- We need a grip surface for a flat metal blade that carries microplates; only weight and friction hold the plate while the blade moves.
- Measure from the blade's tip and centreline. The blade is 64 mm wide, and its top is free back to screw heads at 156 mm.
- The plate is hollow underneath. It stands on a rim 2.9 mm wide, whose ends lie 5.6 and 133.4 mm from the tip. Its long sides overhang the blade.
- Three 3.4 mm holes in the blade, 69, 85 and 130 mm from the tip and 27 mm off centre, serve to push a worn piece off from below.
- With the blade raised, its top is 1 mm above the nest's rim, and a loaded plate may sag 1 mm. With the blade low, there are 5 mm between its top and the plate.
- Load: 6.4 N in use, 9.8 N in a tipping test.
- Wet with dew, wiped with 70% ethanol, 4 to 39 °C.
- Yearly need: 150.

Only the plate's two end rims can rest on the blade, so the length follows from them. A pad 134 mm long, starting 4 mm behind the tip, reaches 1.6 mm past the rim at the tip and 4.6 mm past the other one. The bare metal tip goes in first.

The width of 61 mm leaves 1.5 mm of blade on each side, so a pad laid slightly off still stays on the metal. It also covers the push-off holes with 1.8 mm to spare at the edge.

A thickness of 1 mm carries the plate 2 mm over the nest's rim, and 1 mm is left after the permitted sag. Going in, 4 mm stay free. The rubber hardly gives: 6.4 N on 2 x 2.9 x 61 = 354 mm² is 0.018 MPa.

EPDM withstands water and ethanol. I have it laser-cut from sheet, which needs no die for 150 a year, and bond it on. Its grip when wet with dew is to be tested.

The part in OpenSCAD (millimetres):

```openscad
// Pad. The origin is the middle of its underside, on the blade's centreline and 71 mm from the tip; x runs along the blade.

$fn = 96;

SPATULA_R = 3;
PAD_L = 134;
PAD_W = 61;
PAD_T = 1;

module oblong(width, height, radius) {
    offset(r = radius)
        square([width - 2 * radius, height - 2 * radius], center = true);
}

linear_extrude(height = PAD_T)
    oblong(PAD_L, PAD_W, SPATULA_R);
```
